This block is the hip of a robot leg and carries two servos: one swings the leg, the other lifts it. Datum: the upright hip axis at the lift axis's height; x outward, z up, mm.
- Servos: body 40.3 x 20, 27 deep below the flanges, shaft 10 from one end, four 4.4 holes on 49 x 10. The lead leaves at the shaft end, 24.8 below the flanges; its plug is 2.4 x 7.6.
- Swing servo: shaft up on x = 0, flange undersides at z = 43.
- Lift servo: shaft along -y through x = 50, z = 0, flange undersides at y = -12.
- Opposite each shaft, a headed pin (shank 3.98 x 12, head 6 x 1) runs in a 4 mm bearing, 39.2 to 43.2 from the flange undersides.
- The body's floor fills z = 1 to 3 out to 15 from the hip axis.
- Each servo stalls at 1.27 N·m; a pin takes 30 N sideways.
- 450 a year. Servos are changed by hand.

Two shafts must line up with two pins, at 450 pieces a year. I mill the block from acetal: no mould to pay for, and it takes pressed pins and tapping screws.

Each servo sits in a U frame 20 mm wide with a 41 mm gap, 7 mm walls and a 6 mm base. Level, the lift servo's frame would end 12 mm from the hip axis, in the floor. Tilted 43 degrees it clears the floor, and a solid wedge joins the two frames.

On each seat two 4.2 mm spigots, corner to corner, enter the flange holes. They place the shaft and take the stall torque, 25 N each over 50 mm. They are bored 3 mm, so a screw cuts its thread only in the wall below.

The pins press into 3.85 mm holes from inside, up to their heads. With 5.7 mm of grip, 30 N gives about 10 MPa at the edge.

Leads slide down a 7 mm groove under the flange. The swing servo's leaves by a 10 mm hole, which passes its plug.

CAD program (build123d, mm):

```python
"""Hip holder left."""

import math
from build123d import *

SHEET = 2  # all plates
SPAN = 60  # between the body plates, and between the thigh plates
COXA = 50  # hip axis to lift axis
LIFT_Z = 45.5  # lift axes above the ground, standing
LOWER_Z = LIFT_Z + 1  # undersides of the body plates
UPPER_Z = LOWER_Z + SHEET + SPAN
SERVO_L = 40.3
SERVO_W = 20
SERVO_MID = SERVO_L / 2 - 10  # the shaft lies 10 from one end
FLANGE_HOLE = 4.4
FLANGE_PITCH = (49, 10)
FLANGE_HOLES = [(SERVO_MID + i * FLANGE_PITCH[0] / 2, j * FLANGE_PITCH[1] / 2) for i in (-1, 1) for j in (-1, 1)]
DISC_FACE = 20
PIN_HOLE = 3.85
HOLDER_DEEP, HOLDER_WALL, HOLDER_BASE, HOLDER_GAP = 38, 7, 6, 41
GAP_FROM, GAP_TO = SERVO_MID - HOLDER_GAP / 2, SERVO_MID + HOLDER_GAP / 2
HOLDER_FROM, HOLDER_TO = GAP_FROM - HOLDER_WALL, GAP_TO + HOLDER_WALL
FLOOR_Z = HOLDER_BASE - HOLDER_DEEP  # of the servo's room
SLOT_L, SLOT_W, SLOT_Z = 22, 9, -20  # for the servo's lead
PILOT_D, PILOT_DEEP = 2.3, 9  # for 2.9 x 10 tapping screws
GROOVE_W, GROOVE_DEEP, GROOVE_L = 7, 3.8, 20  # under the flange: lead and grommet slide down it as the servo goes in
SPIGOT_D, SPIGOT_H = FLANGE_HOLE - 0.2, 2  # two stand in the flange's holes: they line the shaft up with the pin and bear the torque
SPIGOTS = (FLANGE_HOLES[0], FLANGE_HOLES[-1])  # corner to corner; 25 N each at stall, 5 MPa at their roots
SPIGOT_BORE, SPIGOT_RELIEF, DRILL_POINT = 3, 0.5, 140  # the screw passes freely through a spigot, and its thread begins this far below the seat
PLAIN_PILOTS = [hole for hole in FLANGE_HOLES if hole not in SPIGOTS]
LEAD_IN, GAP_LEAD_IN = 0.3, 0.5  # on each spigot, pilot and pin hole, and at the mouth of the servo's room
SEAT_W = 12  # the lift servo's flanges, from the leg's middle plane
HIP_SEAT = UPPER_Z - DISC_FACE - LIFT_Z  # the hip servo's flanges, above the lift axis
LIFT_TILT = 43  # the lift servo slopes down and outward
LEAD_HOLE_D, LEAD_HOLE_S, LEAD_HOLE_DEEP = 10, 42, 28.8  # for the hip servo's lead
ON_BASE = (Align.CENTER, Align.CENTER, Align.MIN)
UNDER_TOP = (Align.CENTER, Align.CENTER, Align.MAX)
HIP_PLANE = Plane((0, 0, HIP_SEAT), x_dir=(-1, 0, 0), z_dir=(0, 0, 1))
LIFT_PLANE = Plane((COXA, -SEAT_W, 0), x_dir=Vector(-1, 0, 0).rotate(Axis.Y, LIFT_TILT), z_dir=(0, -1, 0))
LEAD_HOLE_PLANE = Plane(LIFT_PLANE.from_local_coords((LEAD_HOLE_S, -SERVO_W / 2, -SEAT_W)), z_dir=-LIFT_PLANE.y_dir)


def spigot():
    with BuildPart(mode=Mode.PRIVATE) as part:
        Cylinder(SPIGOT_D / 2, SPIGOT_H, align=ON_BASE)
        chamfer(part.edges().sort_by(Axis.Z)[-1], LEAD_IN)
    return part.part


def servo_room():
    """What a holder leaves free for its servo: the gap with its lead-in, and the groove for the lead."""
    with BuildPart(mode=Mode.PRIVATE) as part:
        with BuildSketch(Plane.XZ):
            with Locations((SERVO_MID, 0)):
                Rectangle(HOLDER_GAP, -FLOOR_Z, align=(Align.CENTER, Align.MAX))
                Trapezoid(HOLDER_GAP + 2 * GAP_LEAD_IN, GAP_LEAD_IN, 45, rotation=180, align=(Align.CENTER, Align.MIN))
        extrude(amount=SERVO_W / 2, both=True)
        with BuildSketch():
            with Locations((GAP_FROM, 0)):
                SlotOverall(2 * GROOVE_DEEP, GROOVE_W)
        extrude(amount=-GROOVE_L)
    return part.part


def seat_features(seat, pins):
    """In the holder that is being built: one servo's room, spigots and pilots, and the counter pin's hole in line with its shaft."""
    add(seat.location * servo_room(), mode=Mode.SUBTRACT)
    with Locations([seat.location * Pos(s, t) for s, t in SPIGOTS]):
        add(spigot())
    with Locations([seat.location * Pos(s, t, -SPIGOT_RELIEF) for s, t in SPIGOTS]):
        Cylinder(SPIGOT_BORE / 2, SPIGOT_RELIEF + SPIGOT_H, align=ON_BASE, mode=Mode.SUBTRACT)
        CounterSinkHole(PILOT_D / 2, SPIGOT_BORE / 2, PILOT_DEEP - SPIGOT_RELIEF, DRILL_POINT)
    with Locations([seat.location * Pos(s, t) for s, t in PLAIN_PILOTS]):
        CounterSinkHole(PILOT_D / 2, PILOT_D / 2 + LEAD_IN, PILOT_DEEP, 90)
    with Locations([seat.location * Pos(s, 0, FLOOR_Z) for s in pins]):
        CounterSinkHole(PIN_HOLE / 2, PIN_HOLE / 2 + LEAD_IN, HOLDER_BASE, 90)


def cradle(pins):
    """A U that holds one servo by its flanges, with a slot for the lead."""
    with BuildPart(mode=Mode.PRIVATE) as part:
        with Locations((SERVO_MID, 0, 0)):
            Box(HOLDER_TO - HOLDER_FROM, SERVO_W, HOLDER_DEEP, align=UNDER_TOP)
        with BuildSketch(Plane.YZ.offset(HOLDER_FROM)):
            with Locations((0, SLOT_Z)):
                SlotOverall(SLOT_L, SLOT_W, rotation=90)
        extrude(amount=HOLDER_WALL, mode=Mode.SUBTRACT)
        seat_features(Plane.XY, pins)
    return part.part


def hip_corners(top=HIP_SEAT):
    """Side view (x, z) of the hip servo's frame, with the wedge that joins it to the lift servo's cradle."""
    foot = HIP_SEAT - HOLDER_DEEP
    slope = math.tan(math.radians(LIFT_TILT))
    ridge = LIFT_PLANE.from_local_coords((GAP_TO, -SERVO_W / 2, 0))
    return [(-HOLDER_TO, top), (ridge.X - (top - ridge.Z) / slope, top), (ridge.X, ridge.Z), (ridge.X - (ridge.Z - foot) * slope, foot), (-HOLDER_TO, foot)]


with BuildPart() as part:
    with BuildSketch(Plane.XZ):
        Polygon(hip_corners(), align=None)
    extrude(amount=SERVO_W / 2, both=True)
    seat_features(HIP_PLANE, pins=(0,))
    add(LIFT_PLANE.location * cradle(pins=(0,)))
    with Locations([LIFT_PLANE.location * Pos(s, t) for s, t in FLANGE_HOLES if s > GAP_TO]):  # these two pilots run on into the wedge
        Cylinder(PILOT_D / 2, PILOT_DEEP, align=UNDER_TOP, mode=Mode.SUBTRACT)
    with BuildSketch(LEAD_HOLE_PLANE):
        Circle(LEAD_HOLE_D / 2)
    extrude(amount=-LEAD_HOLE_DEEP, mode=Mode.SUBTRACT)

result = part.part
```
